A robot's lift motor drives a screw by toothed belt. This part hangs the motor from the underside of a deck and lets it move to fit and tension the belt.

From the motor's axis in its working position, y pointing at the screw:
- Motor: stands in a window in the deck, shaft down. Pilot 30 mm diameter, 2.5 mm high; four M4 threads on a 46 mm circle, at 45°.
- Deck threads: M4 at x = ±36, y = ±16, facing down.
- Travel: 10 mm toward the screw, so that the belt passes over the pulley's flange, and 2 mm away from it.
- Belt pull: up to 150 N, its middle 22 mm below the deck.
- Cable grommets in the deck reach in to x = ±47.
- The pulley's hub begins 8 mm below the deck.
- 100 a year.

Motor face and deck underside lie in one plane, so a flat plate joins them. It is 5 mm 6061 aluminium, laser-cut with every hole and slot in one pass.

Four slots, 4.5 mm wide and 16.5 mm long, give the 12 mm of travel. They are set 4 mm off the working position, because most of the travel is toward the screw. The motor slides in, the belt is laid on, and the motor is drawn out and clamped.

The plate is 92 mm wide and stays 1 mm clear of the grommets. It is 64 mm long, which leaves metal round the slots.

The belt pulls 19.5 mm below the plate's middle: 150 × 19.5 = 2.9 N m. Across the 30.3 mm pilot hole and two slots about 53 mm of width is left, or 53 × 5² / 6 = 221 mm³, so the stress is 13 MPa. At 5 mm the plate holds the whole pilot and leaves 3 mm to the pulley's hub.

CAD program (CadQuery, mm):

```python
"""Motor plate."""

import cadquery as cq

LIFT_MOTOR_Y = -25
MOTOR_PLATE_T = 5
MOTOR_PLATE_SCREWS = [(a * 36, LIFT_MOTOR_Y + b * 16) for a in (1, -1) for b in (1, -1)]
BELT_SLACKEN, BELT_TAKE_UP = 10, 2  # the motor slides in until the teeth pass over a flange, and out to tension the belt
CLEAR = {3: 3.4, 4: 4.5, 5: 5.5, 6: 6.6, 8: 9}


def make_motor_plate():
    middle = (BELT_TAKE_UP - BELT_SLACKEN) / 2
    middles = [(x, y - LIFT_MOTOR_Y + middle) for x, y in MOTOR_PLATE_SCREWS]
    return (
        cq.Workplane("XY")
        .moveTo(0, middle)
        .rect(92, 52 + BELT_SLACKEN + BELT_TAKE_UP)
        .extrude(MOTOR_PLATE_T)
        .edges("|Z")
        .fillet(5)
        .faces(">Z")
        .workplane(origin=(0, 0, 0))
        .hole(30.3)  # 40 mm servo flange
        .polarArray(46 / 2, 45, 360, 4)
        .hole(CLEAR[4])
        .pushPoints(middles)
        .slot2D(BELT_SLACKEN + BELT_TAKE_UP + CLEAR[4], CLEAR[4], 90)  # to fit and tension the belt
        .cutThruAll()
    )


result = make_motor_plate()
```
